- The part is the middle segment of the longest finger on a toy grabber hand. Together with the next finger it bears on a 10 g paper cup.
- Measure from the middle of its near hinge line, with x toward the fingertip.
- Near hinge at x = 0 and far hinge at x = 39, both turned 2° from square, with the little-finger side nearer the fingertip. Each folds 90° toward the palm.
- A 0.2 mm hinge tape, 33 wide, covers the back and runs on over both hinges in one length. It needs 8 mm clear of material centred on each hinge line.
- A straw for the twine is glued on the palm side along y = 0, from x = 7.5 to 31.5, with glue feet 9 wide reaching 1 mm past its ends.
- The twine pulls 5 N, at most 6 mm away from this part.
- With the hand open, the neighbouring fingers stand 20 mm or more to each side at x = 0 and spread away. In a full fist the one on the little-finger side comes to about 18 mm from y = 0.
- Indoor use, 2,000 a year.

The twine's pull loads this segment far more than the cup does: 5 N at 6 mm is 30 N mm of bending. On card 33 mm wide and 0.8 mm thick that is 30 / (33 x 0.8² / 6) = 8.5 MPa, and card creases at about 25. So plain card is enough, with no rib or fold.

The width of 33 mm leaves at least 3.5 mm to the fingers on either side with the hand open. In a full fist about 18 - 33 / 2 = 1.5 mm is left on the little-finger side, which still clears. The width also gives the tape a broad strip to hold.

Lengthwise the card stops 4 mm short of each hinge line, which leaves 31 mm. The straw's glue feet, from x = 6.5 to 32.5, land fully on it. Both ends are cut at the same 2°, so the piece is a parallelogram with four straight cuts, made in one stroke of a steel-rule die.

CAD program (FreeCAD, mm):

```python
"""Middle mid link."""

import math
import FreeCAD as App
import Part
from FreeCAD import Vector

CARD = 0.8
GROOVE = 8  # a full fold strains the tape 1.8 %, and a finger's crease pushes back with 11 N mm a radian

width = 33
lengths = (28, 39, 30)  # of its links, from crease to crease, from the knuckle out
skews = (2, 2, 2)  # of its creases, from square


def cos(degrees):
    return math.cos(math.radians(degrees))


def tan(degrees):
    return math.tan(math.radians(degrees))


def crease_ends(k, past=0):
    """Where a line, so far past crease k, meets the digit's edges: little-finger side first, from the middle of the crease."""
    half, skew = width / 2, skews[k]
    return [(past / cos(skew) - y * tan(skew), y) for y in (-half, half)]


k = 1

near = crease_ends(k, GROOVE / 2)
far = [(lengths[k] + x, y) for x, y in crease_ends(k + 1, -GROOVE / 2)]
points = [Vector(x, y, 0) for x, y in (near[0], *far, near[1], near[0])]
outline = Part.Face(Part.makePolygon(points))
link = outline.extrude(Vector(0, 0, CARD))

result = link
Part.show(result)
```
